One shaft drives both track belts of a stair-climbing truck from a gearbox beside the near belt. Positions in mm from the truck's middle, near side positive:

- Belt pulleys: bore 15, 36 wide, centred at ±172.5.
- Output gear: bore 15, hub from 93 to 127.
- Gearbox bearings 6002 (bore 15): 84 to 93 and 127 to 136. These alone locate the shaft lengthwise.
- Far bearing 6902 (bore 15): −141 to −148, its outer ring free to float.
- End bearings 6000 (bore 10): 194 to 202 on both sides, their outer rings pressed in.
- A washer with an M5 screw closes each end at ±203.

The peak torque is 60 N m. On uneven steps one belt may take it all, with a pull of 1,860 N. Speed is 53 rpm, in both directions. The ends see rain. 1,000 shafts a year.

Everything with a 15 mm bore has to slide on from an end, so the shaft is thickest in the middle. It is turned from 17 mm drawn C45 bar, 406 mm long, and the body keeps the bar's size.

Shoulders at 84 and −141 stop the bearings. Their seats are ground to 15 m5 for a press fit. The pulley seats are 14.99 mm and the end journals 9.99 mm, so those parts slide on; the end bearings' outer rings are already pressed. Bare C45 would rust in the rain, so the shaft is zinc plated, about 0.005 mm thick, before the bearing seats are ground. The 14.99 and 9.99 mm are sizes over the zinc. A circlip beyond 136 closes the gearbox stack, and two more hold each pulley.

Keys 5 mm wide carry the torque: 28 mm long in the pulleys, 32 mm in the gear. The near pulley's keyed section is heavily loaded. Counted as a 12 mm core, with 60 N m and 29 N m of bending, it sees about 350 MPa. Drawn C45 yields at about 400 MPa, so this rare case is covered, narrowly.

The part in CadQuery (millimetres):

```python
"""Drive shaft."""

import math
import cadquery as cq

PULLEY_W = 36
RAIL_W = 45
RAIL_Z = 172.5
RAIL_IN = RAIL_Z - RAIL_W / 2
RAIL_OUT = RAIL_Z + RAIL_W / 2
PLATE_T = 8
PLATE_SEAT = 7
BOX_IN = RAIL_IN - PLATE_T
SHAFT_D, SHAFT_BODY_D, JOURNAL_D, CLIP_GROOVE, END_SCREW = 15, 17, 10, (14.3, 1.1), 5
SHAFT_FLOAT = 1
KEY, KEY_DEPTHS = 5, {2: (1.2, 1), 3: (1.8, 1.4), 5: (3, 2.3)}  # by width, the depth in shaft and hub, DIN 6885
CASE_FLOOR = 41
CASE_FACE = 75
COVER_T = 15
GEAR_FACE = (43, 73)
GEARBOX_Z = BOX_IN - COVER_T - CASE_FACE
JOURNAL_FIT = 0.01  # m5 in an inner ring that is pressed on, g6 in one that slides; no bearing has both rings pressed
B6000 = (10, 15.1, 26, 8)
B6902 = (15, 19.2, 28, 7)
B6002 = (15, 20.4, 32, 9)
TAP_DRILL = {3: 2.5, 4: 3.3, 5: 4.2, 6: 5, 8: 6.8, 10: 8.5}

SHAFT_SHOULDER, SHAFT_END = RAIL_OUT + PLATE_SEAT - B6000[3] - 1.2, RAIL_OUT + PLATE_T
SHAFT_R = (SHAFT_D - JOURNAL_FIT) / 2
SHAFT_SEAT_R = (SHAFT_D + JOURNAL_FIT) / 2
JOURNAL_R = (JOURNAL_D - JOURNAL_FIT) / 2
SHAFT_SEATS = [(SHAFT_FLOAT - BOX_IN, SHAFT_FLOAT - BOX_IN - B6902[3]), (GEARBOX_Z + CASE_FLOOR - B6002[3], GEARBOX_Z + CASE_FACE + B6002[3])]  # far and near, from the body outward
CLIP_Z = [s * (RAIL_Z + k * (PULLEY_W + CLIP_GROOVE[1]) / 2) for s in (-1, 1) for k in (-1, 1)] + [SHAFT_SEATS[1][1] + CLIP_GROOVE[1] / 2]
SHAFT_KEYS = [(-RAIL_Z, 28), (RAIL_Z, 28), (GEARBOX_Z + sum(GEAR_FACE) / 2, 32)]


def shaft_end(seat):
    """The profile from one end to the body: journal, pulley seat, bearing seat and shoulder."""
    s, (shoulder, start) = math.copysign(1, seat[0]), map(abs, seat)
    journal = [(0, SHAFT_END), (JOURNAL_R - 0.5, SHAFT_END), (JOURNAL_R, SHAFT_END - 0.5), (JOURNAL_R, SHAFT_SHOULDER), (SHAFT_R - 0.4, SHAFT_SHOULDER), (SHAFT_R, SHAFT_SHOULDER - 0.4)]
    return [(r, s * z) for r, z in journal + [(SHAFT_R, start + 0.5), (SHAFT_SEAT_R, start), (SHAFT_SEAT_R, shoulder), (SHAFT_BODY_D / 2, shoulder)]]


shaft = (
    cq.Workplane("XZ")
    .polyline(shaft_end(SHAFT_SEATS[1]) + shaft_end(SHAFT_SEATS[0])[::-1])
    .close()
    .revolve(360, (0, 0), (0, 1))
)

for z in CLIP_Z:  # grooves to DIN 471
    groove = (
        cq.Workplane("XY", origin=(0, 0, z - CLIP_GROOVE[1] / 2))
        .circle(SHAFT_D)
        .circle(CLIP_GROOVE[0] / 2)
        .extrude(CLIP_GROOVE[1])
    )
    shaft = shaft.cut(groove)

# keyways to DIN 6885 on the +X side
for z, length in SHAFT_KEYS:
    key_seat = (
        cq.Workplane("YZ", origin=(SHAFT_D / 2 - KEY_DEPTHS[KEY][0], 0, z))
        .slot2D(length, KEY, 90)
        .extrude(KEY)
    )
    shaft = shaft.cut(key_seat)

# tapped holes for the end screws
for end in (">Z", "<Z"):
    shaft = (
        shaft.faces(end)
        .workplane(origin=(0, 0, 0))
        .cboreHole(TAP_DRILL[END_SCREW], END_SCREW, 10.5, 13)
    )

result = shaft
```
